In the left wing of a 15 kg drone, this part hands the bending of the outer spar over to a 16 mm carbon sleeve, which runs straight out along the span. Measured outboard from the face of the boom rib that it stands against, the sleeve ends at 136 mm. The spar's centre line lies 21 mm behind the sleeve's axis at the rib and 56 mm behind it at the sleeve's end. The spar has two carbon caps, 10 × 1 mm, under the upper and lower skins from the rib outward, and a 3 mm web that begins at 116 mm. Between the skins there is about 21 mm at the rib and 19 mm at the sleeve's end. A 4 g load brings 53 N m, in flight from -15 to +45 °C. The yearly need is 120.

Sleeve and spar diverge, and the skins taper in both directions, so no stock section fits. Sintered PA12 takes the shape directly at 120 a year.

The part fills the wing's depth over the full 136 mm. Its 16.2 mm bore is bonded round the sleeve. The bending then presses on the sleeve with at most 6 × 53,000 / (16 × 136²) = 1.1 N/mm². The caps lie in rebates 10.4 mm wide. With about 18 mm between them they pull with 2.9 kN, which over some 134 mm of glue is 2.2 N/mm². A 3.2 mm slot takes the first 20 mm of the web.

The middle of the wedge between sleeve and spar carries little, so it is hollow, 13 mm high, with about 2 mm left beside the bore. Two 8 mm holes in the outer end let the powder out.

The model, in build123d:

```python
"""Left spar root, drawn where it lies in the aircraft: X outboard from the centreline, Y aft, Z up from the floor.
The boom rib's face is at X = 509.1, and the sleeve's axis at Y = 30, Z = 264.4."""

import functools
import math
from build123d import *

WING_Z = 263                                # chord plane and thrust line above the floor
ROOT_X, TIP_X = 260, 1488                   # wing joint and winglet joint
LE_Y, LE_SWEEP = -235, 0.317                # leading edge: on the centreline, and mm back a mm of span (17.6 deg)
TE_Y, TE_SWEEP = 94, 0.191
THICKNESS = 0.093                           # aerofoil inside the skins, 8 % thick
CAMBER_ROOT, CAMBER_TIP = 21, 3             # slightly reflexed mean line; the wing has no twist, and is trimmed by the shape of its elevons
GLUE = 0.12
SEAM, BOND = 0.1, 0.2                       # play of bonded slots, and of bonded holes
PLY = 3
JOINER_Y = 30
JOINER_Z = 264.4
SLEEVE_D = 16
SLEEVE_END = 645
TIP_RIB_X = 1474
BOOM_RIB = 3
SPAR_ROOT_Y, SPAR_ROOT_HOLLOW, WEB_LAP = 19, (-5, 8), 20
MAIN_SPAR = 0.47
CAP = (10, 1)
BOOM_X = 495
SOCKET_FLATS = 22
BOOM_RIB_X = (BOOM_X - SOCKET_FLATS / 2 - SEAM - BOOM_RIB, BOOM_X + SOCKET_FLATS / 2 + SEAM)


def rounded(corners):
    """A flat face through corners (x, y) or (x, y, radius)."""
    face = Face(Wire.make_polygon([c[:2] for c in corners]))
    for x, y, radius in (c for c in corners if len(c) > 2 and c[2]):
        face = face.fillet_2d(radius, [face.vertices().sort_by_distance((x, y, 0))[0]])
    return face if face.normal_at().Z > 0 else -face


def oblong(x0, x1, y0, y1, radius=0):
    return rounded([(x0, y0, radius), (x1, y0, radius), (x1, y1, radius), (x0, y1, radius)])


def disc(d, x=0, y=0):
    return Face(Wire.make_circle(d / 2, Plane((x, y, 0))))


def prism(face, z0, z1, plane=Plane.XY):
    return Solid.extrude(face.moved(Pos(0, 0, z0)), (0, 0, z1 - z0)).moved(plane.location)


def block(x0, x1, y0, y1, z0, z1):
    return Solid.make_box(x1 - x0, y1 - y0, z1 - z0, Plane((x0, y0, z0)))


def holes(places, d, z0, z1, plane=Plane.XY):
    add([prism(disc(d, *place), z0, z1, plane) for place in places], mode=Mode.SUBTRACT)


def pockets(faces, z0, z1, plane=Plane.XY):
    add([prism(face, z0, z1, plane) for face in faces], mode=Mode.SUBTRACT)


def leading(x):
    return LE_Y + LE_SWEEP * abs(x)


def trailing(x):
    return TE_Y + TE_SWEEP * abs(x)


def chord(x):
    return trailing(x) - leading(x)


def aerofoil(x, s, side):
    """Height of the wing's inside above (side 1) or below (-1) the chord plane, at the part s of the chord."""
    camber = CAMBER_ROOT + (CAMBER_TIP - CAMBER_ROOT) * (abs(x) - ROOT_X) / (TIP_X - ROOT_X)
    return (1 - s) * (chord(x) * THICKNESS * math.sqrt(s) * (1 + 0.35 * s) + side * camber * s * (0.8 - s))


def curve(points):
    return Edge.make_spline(points, parameters=list(range(len(points))))


def chord_line(x, s):
    return leading(x) + s * chord(x)


def line_plane(s, x):
    """Along a line of the wing at the part s of the chord: X outboard, Y aft, Z up."""
    return Plane((x, chord_line(x, s), WING_Z), x_dir=(1, chord_line(x + 1, s) - chord_line(x, s), 0), z_dir=(0, 0, 1))


def wing_depth(xs, y, side):
    """The room above or below the chord plane that keeps a glue line from the skin at all of xs."""
    def room(x):
        s = (y - leading(x)) / chord(x)
        return aerofoil(x, s, side) - GLUE * math.hypot(1, (aerofoil(x, s + 1e-4, side) - aerofoil(x, s, side)) / (1e-4 * chord(x)))
    return min(map(room, xs))


def rib_outline(xs, back=None):
    """In y and the height above the chord plane."""
    front, back = chord_line(max(xs), 0.015), back or chord_line(min(xs), 0.93)
    ys = [front + (back - front) * (0.1 * k / 20 + 0.9 * (k / 20) ** 2) for k in range(21)]
    top, bottom = ([(y, side * wing_depth(xs, y, side)) for y in ys] for side in (1, -1))
    return Face(Wire([curve(bottom), Edge.make_line(bottom[-1], top[-1]), curve(top[::-1]), Edge.make_line(top[0], bottom[0])]))


def rib_plane(x):
    return Plane((x, 0, WING_Z), x_dir=(0, 1, 0), z_dir=(1, 0, 0))


def wing_room(x0, x1):
    return Solid.make_loft([rib_outline([x]).outer_wire().moved(rib_plane(x).location) for x in (x0, x1)], True)


def cap_face(x, side):
    """Height of a spar cap's outer face over the chord plane."""
    return side * min(wing_depth([x], chord_line(x, MAIN_SPAR) + dy, side) for dy in (-CAP[0] * 0.52, CAP[0] * 0.52))


SLEEVE_HOLE = (SLEEVE_D + BOND, [(JOINER_Y, JOINER_Z - WING_Z)])
PANEL_X = (BOOM_RIB_X[1] + BOOM_RIB + SEAM, TIP_RIB_X - BOND)
SPAR_X = (PANEL_X[0] + 4, TIP_RIB_X - 0.5)
WEB_X = (SLEEVE_END - WEB_LAP, SPAR_X[1])
SPAR_LINE = line_plane(MAIN_SPAR, SPAR_X[0])
CAP_L = 988


def along(line, x):
    return (x - line.origin.X) / line.x_dir.X


def cap_place(side):
    a, b = (Vector(x, chord_line(x, MAIN_SPAR), WING_Z + cap_face(x, side) - side * CAP[1] / 2) for x in SPAR_X)
    return Plane((a + b) / 2, x_dir=b - a, z_dir=(b - a).cross(SPAR_LINE.y_dir)).location


def cap_rebates():
    return [cap_place(side) * block(-CAP_L / 2 - 20, CAP_L / 2 + 20, -CAP[0] / 2 - BOND, CAP[0] / 2 + BOND, *sorted((-side * (CAP[1] / 2 + SEAM), side * 4))) for side in (1, -1)]


def beside(line, x, aft):
    """The point at x that lies so far behind a line of the wing."""
    return x, line.origin.Y + (along(line, x) * line.x_dir.Y + aft / line.x_dir.X)


def spar_root_outline(play=0, inboard=0):
    x0, x1, back = PANEL_X[0] - inboard, SLEEVE_END + play, CAP[0] / 2 + play
    return rounded([(x0, SPAR_ROOT_Y - play), (x1, SPAR_ROOT_Y - play, 3.2), (*beside(SPAR_LINE, x1, back), 3.2), beside(SPAR_LINE, x0, back)])


@functools.cache
def make_left_spar_root():
    """A closed box that is bonded round the sleeve and on the boom rib; the spar's web is let into it, and the caps lie on it."""
    x0, x1, y = PANEL_X[0] + 12, SLEEVE_END - 10, JOINER_Y + SLEEVE_D / 2 + 2
    hollow = rounded([(x0, y, 2), (x1, y, 2), (*beside(SPAR_LINE, x1, -5), 2), (*beside(SPAR_LINE, x0, -5), 2)])
    with BuildPart() as root:
        add(wing_room(PANEL_X[0] - 1, SLEEVE_END + 1) & prism(spar_root_outline(), 200, 300))
        add(cap_rebates(), mode=Mode.SUBTRACT)
        pockets([oblong(along(SPAR_LINE, WEB_X[0]) - BOND, 200, -PLY / 2 - SEAM, PLY / 2 + SEAM)], -20, 20, SPAR_LINE)
        holes(SLEEVE_HOLE[1], SLEEVE_HOLE[0], -200, 1, rib_plane(SLEEVE_END))
        pockets([hollow], *SPAR_ROOT_HOLLOW, Plane.XY.offset(WING_Z))
        holes([(y + dy, sum(SPAR_ROOT_HOLLOW) / 2) for dy in (9, 25)], 8, -12, 1, rib_plane(SLEEVE_END))       # ways out for the powder
    return root.part


result = make_left_spar_root()
```
